The weapon drum of a small combat robot spins at 20,200 rpm on a fixed shaft. This part closes one end of it, carries a bearing and takes the drive; four a year. Heights are in mm outward from the drum body's end face.

- Drum body, nylon: 47 across, with a register of 30 bore, 2.5 deep, and four M4 threads on a 39 circle. The countersunk heads are 7.5 across.
- Bearing: 8 × 22 × 7, middle at 5.5. Its outer ring turns with the drum and must not creep. A hit brings 1.33 kN through it.
- Drive: a 3 mm round belt, middle at 5.5, from a pulley of 11 pitch radius at about 25,700 rpm. In a hit the belt slips, and heats what it runs on.
- A fixed bush, 12.5 across, begins at 9.25.

The speeds ask for a pitch radius of 11 × 25,700 / 20,200 = 14 mm. That puts the belt right round the bearing, so a hot groove could loosen the seat if this were plastic. It is turned from 7075, which stays stiff and leads the heat away.

The groove's floor has a radius of 12.5 mm, which leaves 1.5 mm of metal over the bearing. The rim's radius of 15 mm passes the screw heads by 0.75 mm.

As the outer ring turns against the belt's pull, it is pressed in: the seat is 21.983 mm for a 22 mm bearing. A shoulder 19 mm across and 1.2 mm thick stops it. A spigot of 29.98 mm fits the drum's register with 0.02 mm of play and is turned true to the seat, so the cap returns to its balanced place after service.

The flange is 2 mm thick and matches the drum's 47 mm. The hub ends at 9, 0.25 mm short of the fixed bush.

The part in FreeCAD (millimetres):

```python
"""Pulley cap. Of metal, so that the belt may slip in it without loosening the bearing."""

from math import cos, radians, sin
import FreeCAD as App
import Part
from FreeCAD import Vector

DRUM_R = 23.5
DRUM_SCREW_R = 19.5
DRUM_SINK_D = 7.8
DRUM_HALF = 23
DRUM_CAP_T, DRUM_CAP_L, DRUM_WEB, DRUM_HUB_R = 2, 9, 1.2, 12.5
SPIGOT_D = 29.98
SPIGOT_L = 2
SPIGOT_WALL = 1.2
DRUM_BEARING = (8, 22, 7)
DRUM_SEAT_D = 21.983
DRUM_SHOULDER_D = 19
CORD_D, CORD_Y = 3, 28.5
CORD_GROOVE_R, CORD_LIP = 1.6, 1
DRUM_PITCH_R = DRUM_HUB_R + CORD_D / 2
CLEAR = {2: 2.4, 3: 3.4, 4: 4.5}


def polar(centre, r, angle):
    return centre[0] + r * cos(radians(angle)), centre[1] + r * sin(radians(angle))


def ring_of(r, count=4, start=0):
    return [Vector(*polar((0, 0), r, start + k * 360 / count), 0) for k in range(count)]


def turned(points):
    """A body of revolution about Z through points (r, z)."""
    outline = Part.makePolygon([Vector(r, 0, z) for r, z in points + points[:1]])
    return Part.Face(outline).revolve(Vector(0, 0, 0), Vector(0, 0, 1), 360)


def cord_groove(pitch_r, z):
    """The groove for the round belt."""
    inner = pitch_r - CORD_D / 2 + CORD_GROOVE_R
    outer = inner + CORD_D
    top, bottom = z + CORD_GROOVE_R, z - CORD_GROOVE_R
    arc = Part.Arc(Vector(inner, 0, top), Vector(inner - CORD_GROOVE_R, 0, z), Vector(inner, 0, bottom)).toShape()
    sides = Part.makePolygon([Vector(inner, 0, bottom), Vector(outer, 0, bottom), Vector(outer, 0, top), Vector(inner, 0, top)])
    groove = Part.Face(Part.Wire([arc] + sides.Edges))
    return groove.revolve(Vector(0, 0, 0), Vector(0, 0, 1), 360)


def drum_cap(hub_r):
    """An end of the drum: bearing seat and spigot run true to each other. The face on the body lies at z = 0."""
    seat, spigot, shoulder, floor = DRUM_SEAT_D / 2, SPIGOT_D / 2, DRUM_SHOULDER_D / 2, DRUM_CAP_L - DRUM_BEARING[2]
    cap = turned([(shoulder, floor - DRUM_WEB), (spigot - SPIGOT_WALL, floor - DRUM_WEB), (spigot - SPIGOT_WALL, -SPIGOT_L), (spigot - 0.4, -SPIGOT_L),
                  (spigot, 0.4 - SPIGOT_L), (spigot, 0), (DRUM_R, 0), (DRUM_R, DRUM_CAP_T), (hub_r, DRUM_CAP_T), (hub_r, DRUM_CAP_L - 0.3), (hub_r - 0.3, DRUM_CAP_L),
                  (seat + 0.3, DRUM_CAP_L), (seat, DRUM_CAP_L - 0.3), (seat, floor), (shoulder, floor)])
    hole_r, sink_r = CLEAR[4] / 2, DRUM_SINK_D / 2
    sink_depth = sink_r - hole_r
    for p in ring_of(DRUM_SCREW_R, start=45):
        cap = cap.cut(Part.makeCylinder(hole_r, DRUM_CAP_T, p))
        cap = cap.cut(Part.makeCone(hole_r, sink_r, sink_depth, p + Vector(0, 0, DRUM_CAP_T - sink_depth)))
    return cap


cap = drum_cap(DRUM_PITCH_R + CORD_LIP)
cap = cap.cut(cord_groove(DRUM_PITCH_R, CORD_Y - DRUM_HALF))

result = cap
Part.show(result)
```
